Between two belts in a robot's tilt drive, a shaft must pass on 0.77 N m. Lengths are from the outer face of the left bearing, positive towards the right one.

1. The bearings are 6 x 15 x 5 mm and lie at 0 to 5 and 53.5 to 58.5. Each outer ring rests against a shoulder on the side that faces the other bearing. The shaft must not wander endways.
2. A large pulley with a 6 mm bore sits from -18.5 to -2.5, with an M3 set screw at -15. Its belt pulls down with 29 N at -7.
3. A small pulley with a 6 mm bore sits from 35.2 to 50.8, with an M3 set screw at 38.7. Its belt pulls up with 115 N at 46.5.
4. The small pulley and then the right bearing go on over the right end.
5. It runs indoors, reversing often, five made a year.

All four neighbours have a 6 mm bore, so the shaft is one plain diameter of 5.98 mm over its 80.7 mm. Everything slides on from the ends, and no shoulder blocks the right-hand side. It is turned from stainless steel 303, which needs no coating that would spoil the fit. With 0.02 mm of play the bearings' inner rings would creep round the shaft under the belts' pull, so both are fixed to it with retaining compound of medium strength.

Grooves 5 mm across and 0.75 mm wide, just outside the bearings, take E-clips. The right one stands 0.2 mm off its bearing, so the clips never pinch the pair.

Flats 6 mm long and about 0.5 mm deep lie under both set screws. They stop the screws from slipping and keep their burrs below the surface, so the pulleys still come off.

The worst bending is at the small pulley's belt: 100 N x 9.5 mm = 950 N mm. Taken as a 5 mm round, the least section at any groove or flat, that is 77 MPa, with 31 MPa of shear from the torque. Both are modest for this steel.

CAD program (build123d, mm):

```python
"""Counter shaft. It stands on its left end at z = 0, and +z runs to the right; the outer face of the left bearing is at z = 19.5.

The constants named _X, and the ends, clips and flats worked out from them, count from a point 86.5 mm to the left of that face.
"""

from build123d import *

LEAD_IN = 0.4
SLIP = 0.02
END_PLAY = 0.2  # behind a clip
PULLEY_FACE = 7
SMALL_HUB_L = 7
SMALL_FLANGE_T = 0.8
SMALL_MID = SMALL_HUB_L + SMALL_FLANGE_T + PULLEY_FACE / 2  # from the hub's end to the belt's middle
SHAFT_D, FLAT_DEPTH, FLAT_L = 6, 0.5, 6
CLIP_GROOVE = 5
CLIP_SLOT = 0.75
BLOCK_T = 7
COUNTER_BLOCK_X = (90, 141.5)
CHEEK_X = (125, 141)
LOW_BELT_X, LONG_BELT_X = 79.5, sum(CHEEK_X) / 2
COUNTER_PULLEY_W = 9
COUNTER_HUB_L = 7
COUNTER_CLIPS = (COUNTER_BLOCK_X[0] - BLOCK_T / 2 - CLIP_SLOT, COUNTER_BLOCK_X[1] + BLOCK_T / 2 + END_PLAY)
COUNTER_PULLEY_X = LOW_BELT_X - COUNTER_PULLEY_W / 2 - COUNTER_HUB_L
COUNTER_SET_X = (COUNTER_PULLEY_X + COUNTER_HUB_L / 2, LONG_BELT_X - SMALL_MID + SMALL_HUB_L / 2)
COUNTER_SHAFT = (COUNTER_PULLEY_X - 1, COUNTER_CLIPS[1] + 2.5)
UP = (Align.CENTER, Align.CENTER, Align.MIN)


def ring(outside, inside, height, edge=0.0):
    with BuildPart() as piece:
        Cylinder(outside / 2, height, align=UP)
        Hole(inside / 2)
        if edge:
            chamfer(piece.edges().filter_by(GeomType.CIRCLE), edge)
    return piece.part


ends = COUNTER_SHAFT
clips = COUNTER_CLIPS
flats = COUNTER_SET_X

with BuildPart() as shaft:
    Cylinder((SHAFT_D - SLIP) / 2, ends[1] - ends[0], align=UP)
    chamfer(shaft.edges().filter_by(GeomType.CIRCLE), LEAD_IN)
    with Locations(*[(0, 0, x - ends[0]) for x in clips]):
        add(ring(SHAFT_D + 1, CLIP_GROOVE, CLIP_SLOT), mode=Mode.SUBTRACT)
    with Locations(*[(SHAFT_D / 2, 0, x - ends[0]) for x in flats]):
        Box(2 * FLAT_DEPTH, SHAFT_D, FLAT_L, mode=Mode.SUBTRACT)

result = shaft.part
```
